- Squeezes a soft tube against a curved track in a peristaltic pump, and rolls along it to move the liquid.
- It turns freely on a fixed 3 mm stainless pin, 10 mm from the rotor's axis. Four share a rotor.
- Between the rotor's faces there are 14 mm. The rotor's core is 11 mm across.
- The track's radius about the rotor axis is 16.56 mm.
- Tubes have 1.6 mm walls and up to 6.4 mm outside diameter. They must be shut tight, at 0.8 of two walls.
- Rotor speed up to 100 rpm; the tube pushes back with an estimated 13 N.
- No lubrication; occasional drips of dilute acid or base.
- 6000 a year.

The squeeze sets the diameter. Two walls are 3.2 mm, and 0.8 of that is 2.56 mm, so the roller's radius is 16.56 - 10 - 2.56 = 4 mm. At 8 mm across it still clears the rotor's core by 0.5 mm.

The largest tube, pressed flat, is about half its mean circumference plus one wall wide: 7.5 + 1.6 = 9.1 mm. A roller 13.7 mm long covers it with room for the tube to wander, and leaves 0.15 mm at each end to turn freely.

Acetal runs dry on stainless steel. The pressure on the pin is 13 / (3 x 13.7) = 0.3 MPa, at about 350 turns a minute, so no separate bearing is needed. The part is turned from bar, reamed to 3.1 mm and parted off. Tumbling takes off edges that would cut the tube.

The model, in OpenSCAD:

```openscad
// Roller.

$fn = 96;

eps = 0.01;

rotor_z = [7, 14, 28];
roller_d = 8;

outside = roller_d;
inside = 3.1;
length = rotor_z[2] - rotor_z[1] - 0.3;

module barrel(d, low, high) {
    translate([0, 0, low])
        cylinder(d = d, h = high - low);
}

difference() {
    barrel(outside, 0, length);
    barrel(inside, -eps, length + eps);
}
```
